- Ties the moving end of a small cable chain to a carriage that runs to and fro at 400 mm/s.
- Datum: the lower of two M3 threads, 4.5 mm deep, in the carriage's flat back. The other is 14 mm above it.
- Chain end: 16 mm wide, centred 21 mm behind that back. Its mounting face looks up and lies 24.9 mm above the datum. Its two M3 threads are 2 mm to the right of the datum and 6 mm to the left, seen from behind the carriage, in line with the travel.
- Load: 5 N from chain, cable and hose, in any direction.
- Indoors, dry.
- Quantity: 300 a year.

The two mounting faces stand square to each other, so one bend joins them. I cut the bracket from 1.5 mm 5052 by laser, bend it at a 1.5 mm inside radius, tumble and anodise it. Milling an angle from solid would waste most of the block.

One leg lies on the carriage's back. The other stands 30 mm deep, which covers the chain's full 16 mm width and ends 1 mm past it. Both are 22 mm wide, so the chain's outer screw hole keeps 6 mm from its centre to the edge.

The worst pull is up or down on the chain: 5 N x 21 mm = 105 N mm. Through a screw hole 18.6 mm of width remains, and the stress is 105/7.0 = 15 MPa, far below what 5052-H32 bears. All four holes are 3.4 mm, which gives M3 screws some play to line up the chain.

CAD program (CadQuery, mm):

```python
"""Chain bracket.

The origin is the carriage's own: the datum, its lower M3 thread, lies at (165, 25, -15).
x is up, y runs along the travel, and -z points away from the carriage's back.
"""

import math
import cadquery as cq

CLEAR = {2: 2.4, 2.5: 2.9, 3: 3.4, 4: 4.5}  # ISO 273 medium

DRIVE_Z = 52  # z of the carriage's origin in the machine
SPLINE_X = 63
COLUMN_W = 34
BUMPER_OUT = 1
CARRIAGE_AT = cq.Vector(SPLINE_X, COLUMN_W + BUMPER_OUT, DRIVE_Z)
CAR_Z = (-15, 14.5)
CHAIN_BRACKET_SCREWS = [(165, 25), (179, 25)]
SHEET_T = 1.5
SHEET_R = 1.5
LINK_PITCH = 13
LINK_BEND = 20
CHAIN_START = cq.Vector(171, 163, 16)
CHAIN_FOOT = 7
CHAIN_SCREWS = (10, 18)
LINK_HEADINGS = [90] * 3 + [90 - LINK_BEND * (k + 0.5) for k in range(180 // LINK_BEND)] + [-90] * 10
CHAIN_PINS = [CHAIN_START]
for heading in LINK_HEADINGS:
    a = math.radians(heading)
    CHAIN_PINS.append(CHAIN_PINS[-1] + cq.Vector(math.cos(a), math.sin(a), 0) * LINK_PITCH)
CHAIN_END = CHAIN_PINS[-1] - CARRIAGE_AT
CHAIN_BRACKET_X, CHAIN_BRACKET_Y, CHAIN_BRACKET_Z = 160, (13, 35), -45


t, r, face = SHEET_T, SHEET_R, CHAIN_END.x + CHAIN_FOOT
top = CAR_Z[0]

# The bent sheet, drawn from the side
bracket = (
    cq.Workplane("XZ", origin=(0, CHAIN_BRACKET_Y[1], 0))
    .moveTo(CHAIN_BRACKET_X, top)
    .lineTo(face - r, top)
    .tangentArcPoint((face + t, top - t - r), relative=False)
    .lineTo(face + t, CHAIN_BRACKET_Z)
    .lineTo(face, CHAIN_BRACKET_Z)
    .lineTo(face, top - t - r)
    .tangentArcPoint((face - r, top - t), relative=False)
    .lineTo(CHAIN_BRACKET_X, top - t)
    .close()
    .extrude(CHAIN_BRACKET_Y[1] - CHAIN_BRACKET_Y[0])
)

# Screw holes to the carriage
bracket = (
    bracket.copyWorkplane(cq.Workplane("XY", origin=(0, 0, top)))
    .pushPoints(CHAIN_BRACKET_SCREWS)
    .hole(CLEAR[3], t)
)

# Screw holes to the chain's end link
bracket = (
    bracket.copyWorkplane(cq.Workplane("YZ", origin=(face + t, 0, 0)))
    .pushPoints([(CHAIN_END.y - s, CHAIN_END.z) for s in CHAIN_SCREWS])
    .hole(CLEAR[3], t)
)

result = bracket
```
